- Stands inside a pump's bell-shaped rotor and holds motor and magnetic bearings in line. 1,500 a year.
- Heights are in mm from the base's floor.
- Base: a 140 well; six M8 threads on 158, from 10°.
- Axial magnet yoke, from below: flange 123.88, top at 26; six M4 screws on 113, from 30°.
- Steel cores: lower magnet 100.09 across, 46-66; motor 96.09, 88-118; upper magnet 100.09, 140-160. Each has a 4.2 hole in its side at mid-height, at 142.5°, 22.5° and 22.5°.
- Bearing cap: lands at 183, spigot 99.96; six M4 screws on 113, from 30°.
- Rotor inside: 130 across above 128, widening to 176 at 100.
- Leads run down every 60° from 0°; purge nitrogen rises past the cores.
- With the pump on its side, the upper magnet carries 98 N.
- The cores heat up in vacuum.

All the bearings must share one axis, so their seats are cut in one piece: hollow 6061 bar, turned, with the core seats ground. Aluminium also leads the coils' heat down to the base.

The bore is stepped for assembly. The motor core enters from below, passes the 100 mm seat of the lower magnet and stops on its own shoulder. The upper core comes from the top.

The cores are shrunk in by 0.09 mm. Aluminium grows faster than steel, and the grip is gone after 0.09 / (100 x 11e-6) = 82 K of warming. A 4 mm cross hole at each core therefore takes a pin.

Six channels, 12 mm wide, are broached past the seats for leads and nitrogen. They leave at least 3.6 mm of wall, and the M4 threads sit between them.

Outside, 124 mm keeps 3 mm from the rotor. The foot grows to 140 mm, because the yoke needs a 124 mm bore there; 8 mm of wall remains. A short spigot centres the column in the well.

The model, in build123d:

```python
"""Column."""

from math import cos, dist, radians, sin, tan
from build123d import *

UP = (0, 0, 1)
DOWN = (0, 0, -1)
ON, UNDER = (Align.CENTER, Align.CENTER, Align.MIN), (Align.CENTER, Align.CENTER, Align.MAX)
G14 = 13.16  # G1/4 pipe thread
THREADS = {3: (0.5, 2.5), 4: (0.7, 3.3), 5: (0.8, 4.2), 6: (1, 5), 8: (1.25, 6.8), 12: (1.25, 10.8), G14: (1.337, 11.8), 14: (1.5, 12.5)}  # pitch, core


def polar(r, angle, z=0):
    return (round(r * cos(radians(angle)), 12), round(r * sin(radians(angle)), 12), z)


def circle_of(n, r, z, start=0):
    return [polar(r, start + 360 * k / n, z) for k in range(n)]


def section(*corners, edge=0.4, datum=0):
    """Half section (r, z), anticlockwise. Square outside corners are broken by edge, or by a corner's third number."""
    points = []
    for a, b, c in zip(corners[-1:] + corners[:-1], corners, corners[1:] + corners[:1]):
        ways = [((p[0] - b[0]) / dist(p[:2], b[:2]), (p[1] - b[1]) / dist(p[:2], b[:2])) for p in (a, c)]
        square = b[0] > 0 and ways[0][1] * ways[1][0] - ways[0][0] * ways[1][1] > 0.99
        size = b[2] if len(b) > 2 else edge * square
        points += [(round(b[0] + size * u, 3), round(b[1] + size * v - datum, 3)) for u, v in ways[:2 if size else 1]]
    return points


def holes(places, along, d, depth, **more):
    return {"holes": places, "along": along, "d": d, "depth": depth, **more}


def tapped(places, along, size, length):
    pitch, core = THREADS[size]
    return holes(places, along, core, length + 3 * pitch, tap=size, tap_depth=length, pitch=pitch)


SLIP = 0.06
COLUMN_R, CORE_R, MOTOR_R, WELL_R, CHANNEL_R, CHANNEL_W = 62, 50, 48, 70, 58, 12
CORE_H = 20
MOTOR_H = 30
Z_COLUMN = 140
Z_YOKE_TOP = 166
Z_CORES = (186, 280)
Z_MOTOR = 228
Z_CAP = 323
PIN_A = 22.5
PIN_D = 4
COLUMN_FLANGE = 12
LEADS = {"upper magnet": 0, "motor": 60, "lower magnet": 120, "upper sensor": 180, "upper coil": 230, "lower coil": 250, "lower sensor": 300, "thermistor": 240}  # angles
PINNED = [(CORE_R, PIN_A + LEADS["lower magnet"], Z_CORES[0] + CORE_H / 2), (MOTOR_R, PIN_A, Z_MOTOR + MOTOR_H / 2),
          (CORE_R, PIN_A + LEADS["upper magnet"], Z_CORES[1] + CORE_H / 2)]
COLUMN_SCREWS = (6, 79)
END_SCREWS = (6, 56.5)
COLUMN = section(
    (COLUMN_R, Z_COLUMN - 4), (WELL_R - SLIP, Z_COLUMN - 4), (WELL_R - SLIP, Z_COLUMN), (88, Z_COLUMN), (88, Z_COLUMN + COLUMN_FLANGE),
    (WELL_R, Z_COLUMN + COLUMN_FLANGE), (WELL_R, 180), (COLUMN_R, 188), (COLUMN_R, Z_CAP), (CORE_R, Z_CAP), (CORE_R, Z_CORES[1]), (46, Z_CORES[1]),
    (46, Z_MOTOR + MOTOR_H), (MOTOR_R, Z_MOTOR + MOTOR_H), (MOTOR_R, Z_CORES[0] + CORE_H), (CORE_R, Z_CORES[0] + CORE_H), (CORE_R, Z_YOKE_TOP),
    (COLUMN_R, Z_YOKE_TOP), datum=Z_COLUMN)
COLUMN_HOLES = [holes(circle_of(*COLUMN_SCREWS, 0, 10), UP, 9, COLUMN_FLANGE + 1), tapped(circle_of(*END_SCREWS, Z_YOKE_TOP - Z_COLUMN, 30), UP, 4, 10),
                tapped(circle_of(*END_SCREWS, Z_CAP - Z_COLUMN, 30), DOWN, 4, 12),
                *[holes([polar(COLUMN_R, a, z - Z_COLUMN)], polar(-1, a), PIN_D, COLUMN_R - r + 1) for r, a, z in PINNED]]


def revolved(points, mode=Mode.ADD):
    with BuildSketch(Plane.XZ) as sketch:
        Polygon(*points, align=None)
    revolve(sketch.sketch, Axis.Z, mode=mode)


def drill(*patterns):
    for h in patterns:
        r, depth = h["d"] / 2, h["depth"]
        steps = [h["counterbore"]] if "counterbore" in h else []
        steps += [(h["tap"], h["tap_depth"])] if "tap" in h else []
        with BuildPart(mode=Mode.PRIVATE) as cutter:
            revolved([(0, -depth - (r / tan(radians(h.get("angle", 140) / 2)) if r < 13 else 0)), (r, -depth), (r, 0), (0, 0)])
            for d, length in steps:
                Cylinder(d / 2, length, align=UNDER)
            if "countersink" in h:
                Cone(0, h["countersink"] / 2, h["countersink"] / 2, align=UNDER)
        with Locations(*[Plane(p, z_dir=-Vector(h["along"])) for p in h["holes"]]):
            add(cutter.part, mode=Mode.SUBTRACT)


with BuildPart() as column:
    revolved(COLUMN)
    with PolarLocations(0, 3):
        Box(2 * CHANNEL_R, CHANNEL_W, Z_CAP - Z_COLUMN, align=ON, mode=Mode.SUBTRACT)  # six channels for leads and purge gas
    drill(*COLUMN_HOLES)

result = column.part
```
